Two hinges in line carry the door of an outdoor steel box, and each needs a pin that stays put while the door turns on it.

Measure along the axis from the end where the pin enters. A fixed knuckle runs from 0 to 11 mm, the door's knuckle from 11.25 to 35.75 mm, a second fixed one from 36 to 47 mm. All bores are 4.6 mm, and the fixed knuckles are 7.6 mm across.

Both pins enter from the 54 mm gap between the hinges, one after the other, because the door's leaves block the outer ends. From 47.5 mm on, a leaf lies 2.3 mm from the axis. Beside the entry end, the door's flange lies 4.2 mm from it.

When the open door is shoved against its stop, each pin takes about 450 N from the door's knuckle. The pins lie outside the door seal, in damp and dust, and are greased. At two a box, we need 8,000 a year.

All three bores are the same size, so the pin itself has to be tight in one and free in the next. The shank is 4.4 mm, and the door's knuckle turns on it with 0.2 mm of play. Under the head, a 6 mm band is 4.68 mm across before knurling raises it further. It bites in the first fixed knuckle and ends 5.25 mm short of the door's.

Cold heading in C10C forms head, shank and point in one blow, with little waste at 8,000 a year. Zinc plating protects it from the damp.

The shank is 49 mm long, so its 0.4 mm chamfer comes out beyond the last knuckle. With its 1.8 mm head the pin takes 50.8 mm. The second pin has 54 - 1.8 = 52.2 mm to enter. The 7.5 mm head seats on the knuckle's end and clears the flange by 0.45 mm.

With 450 N spread evenly over the 25 mm between the fixed knuckles, bending gives 450 x 25/8/8.36 = 168 MPa.

CAD program (build123d, mm):

```python
"""Hinge pin. z = 0 is the head's seat, at the end where the pin enters; the shank runs from there towards -Z."""

from build123d import *

PIN_D, PIN_L, PIN_POINT, PIN_HEAD, PIN_HEAD_H, PIN_DOME = 4.4, 49, 0.4, 7.5, 1.8, 1.2
KNURL_D, KNURL_L = 4.68, 6  # before the knurl raises its crests
UP = (Align.CENTER, Align.CENTER, Align.MIN)
DOWN = (Align.CENTER, Align.CENTER, Align.MAX)

with BuildPart() as pin:
    Cylinder(PIN_HEAD / 2, PIN_HEAD_H, align=UP)
    fillet(pin.edges().sort_by(Axis.Z)[-1], PIN_DOME)
    Cylinder(PIN_D / 2, PIN_L, align=DOWN)
    chamfer(pin.edges().sort_by(Axis.Z)[0], PIN_POINT)
    Cylinder(KNURL_D / 2, KNURL_L, align=DOWN)

result = pin.part
```
